A prosthetist turns this screw with a 6 mm key to set the swing friction of a prosthetic knee, in small steps that then stay locked; 4,000 a year, in sweat and rain. It enters an M6 × 0.5 thread, 9.5 mm deep, in the end of an axle that stands 0.97 mm above the floor of a recess 16.2 mm across and 2.8 mm deep. Between that floor and the screw lies a wave spring, 15.7 mm outside and 11.7 mm inside, of 62 N/mm and 2.29 mm free height, which must not be pressed below 1.57 mm, and an M4 screw with a 7.6 mm head, 10.9 mm from the axis, is there to lock the setting.

Nine scallops round the rim make the steps. Each is 4.1 mm in radius, to take the locking screw's head, and one scallop moves the screw 0.5 / 9 = 0.056 mm, or 3.4 N on the spring. The whole range has 13 steps, from nothing to 45 N.

The part is turned in stainless 303, which cuts well and stands sweat, then scalloped on the mill and broached for the key. Its 15.8 mm rim fits the recess. The scallops stop 0.5 mm short of the underside, so a closed flange is left for the spring's crests to bear on.

A collar 9 mm across and 0.6 mm long meets the axle's end just as the spring reaches 1.57 mm, so nobody can flatten it. Behind the collar a relief 1.5 mm long ends the thread, and the 8 mm shank stops short of the hole's bottom.

The model, in OpenSCAD:

```openscad
// Star screw. z = 0 is the underside of its rim, where the wave spring bears, not the recess floor; z points out of the recess.

$fn = 96;

END_CHAMFER = 0.5;
LOCK_RADIUS = 10.9;
STAR_THREAD = 6;
STAR_SHANK = 8;
STAR_D = 15.8;
STAR_RIM = 1.8;
STAR_HEIGHT = 3;
STAR_TOP_D = 12;
SCALLOPS = 9;
SCALLOP_R = 4.1;
STAR_FLANGE = 0.5;  // left under the scallops, for the spring's crests
STAR_KEY = 6;
STAR_KEY_DEPTH = 2.2;
STAR_COLLAR = [9, 0.6];  // diameter, height
STAR_RELIEF = [5.2, 1.5];  // diameter, height
eps = 0.01;

module star_body() {
    r = STAR_THREAD / 2;
    neck = STAR_RELIEF[0] / 2;
    collar = STAR_COLLAR[0] / 2;
    rim = STAR_D / 2;
    shoulder = -STAR_COLLAR[1];
    relief_end = shoulder - STAR_RELIEF[1];

    rotate_extrude()
        polygon([
            [0, -STAR_SHANK],
            [r - END_CHAMFER, -STAR_SHANK],
            [r, END_CHAMFER - STAR_SHANK],
            [r, relief_end],
            [neck, relief_end],
            [neck, shoulder],
            [collar, shoulder],
            [collar, 0],
            [rim, 0],
            [rim, STAR_RIM],
            [STAR_TOP_D / 2, STAR_HEIGHT],
            [0, STAR_HEIGHT]
        ]);
}

module scallops() {
    for (i = [0 : SCALLOPS - 1])
        rotate([0, 0, i * 360 / SCALLOPS])
            translate([LOCK_RADIUS, 0, STAR_FLANGE])
                cylinder(r = SCALLOP_R, h = STAR_HEIGHT);
}

module key_socket() {
    translate([0, 0, STAR_HEIGHT - STAR_KEY_DEPTH])
        cylinder(r = STAR_KEY / 2 / cos(30), h = STAR_KEY_DEPTH + eps, $fn = 6);
}

module star_screw() {
    difference() {
        star_body();
        scallops();
        key_socket();
    }
}

star_screw();
```
